A balancing robot shifts a carriage from side to side, but its lean sensors hang on the right. The carriage needs ballast on its left to make up for them.

- Effect: at least 65 g, and at least 3.5 kg mm about the carriage's middle.
- It mounts on a tail of the carriage's 3 mm aluminium plate. The tail is 10 mm high, from 1.5 to 11.5 mm above the deck, and ends 63 mm left of the middle. Its 3.4 mm holes are 46 and 58 mm left, 6.5 mm above the deck.
- The space behind the tail is free from 33 mm left of the middle outward, and back to a moving ribbon cable 33.6 mm behind the plate's back face. In front of the tail a rack passes, so at most 10 mm may stand out beyond the plate's front face, and at most 3 mm lower than 3 mm above the deck, where screw heads pass. Above the tail the plate itself begins inside 37 mm, with a 1 mm radius in the corner.
- Keep at least 1 mm above the deck.
- The carriage stops from 110 mm/s against rubber buffers. The ballast must not work loose or drop on its screws.
- Indoor use, often handled. Five a year.

Mild steel puts the mass in a small space and comes as 30 x 12 mm flat bar, so a sawn length is nearly the finished part. Cut 28 mm long and centred 52 mm left, it weighs 75 g and gives 75 x 52 = 3.9 kg mm.

The bar's 30 mm side points backward, into the free space, and ends 28.5 mm behind the plate, 5 mm short of the ribbon. Its underside is level with the tail's, 1.5 mm above the deck, and its inner end is 38 mm from the middle, clear of the plate's body. The corner's radius ends just there, so the lip's inner lower edge is broken with a file.

A rebate 10 mm high and 1.5 mm deep fits over the tail and leaves a 2 mm lip along the top. The lip rests on the tail's upper edge, so it carries the weight and sets the height and level, while the screws only clamp. It reaches half-way through the plate's thickness and stays behind the front face.

Two blind M3 threads, 6 mm deep and 12 mm apart, take screws from the front with thread lock. Zinc plating keeps off rust from handling.

CAD program (build123d, mm):

```python
"""Trim weight. The floor of its rebate, z = 0, lies on the back of the carriage plate's tail.
z points forward and y up; the origin is 52 mm left of the carriage's middle and 6.5 mm above the deck."""

from math import radians, tan
from build123d import *

PITCH = {2: 0.4, 2.5: 0.45, 3: 0.5, 4: 0.7}
TAIL_H = 10
TRIM_L = 28
TRIM_W = 30
TRIM_H = 12
TRIM_LIP = 1.5
TRIM_SCREW_X = 6
TRIM_TAP = 6
BASE = (Align.CENTER, Align.CENTER, Align.MIN)


def tap_drill(d):
    return d - PITCH[d]


def drill_depth(d, thread):
    return thread + 3 * PITCH[d]


def tapped_hole(d, thread):
    """A blind thread that runs down from z = 0, with the tap drill's hole and point below it."""
    core, depth = tap_drill(d) / 2, drill_depth(d, thread)
    with BuildPart(mode=Mode.PRIVATE) as hole:
        with BuildSketch(Plane.XZ):
            Polygon((0, 0), (0, -depth - core * tan(radians(31))), (core, -depth), (core, -thread), (d / 2, -thread), (d / 2, 0), align=None)
        revolve(axis=Axis.Z)
    return hole.part


with BuildPart() as weight:
    with Locations((0, -TAIL_H / 2, TRIM_LIP)):
        Box(TRIM_L, TRIM_H, TRIM_W, align=(Align.CENTER, Align.MIN, Align.MAX))
    Box(TRIM_L, TAIL_H, TRIM_LIP, align=BASE, mode=Mode.SUBTRACT)
    with Locations((-TRIM_SCREW_X, 0), (TRIM_SCREW_X, 0)):
        add(tapped_hole(3, TRIM_TAP), mode=Mode.SUBTRACT)

result = weight.part
```
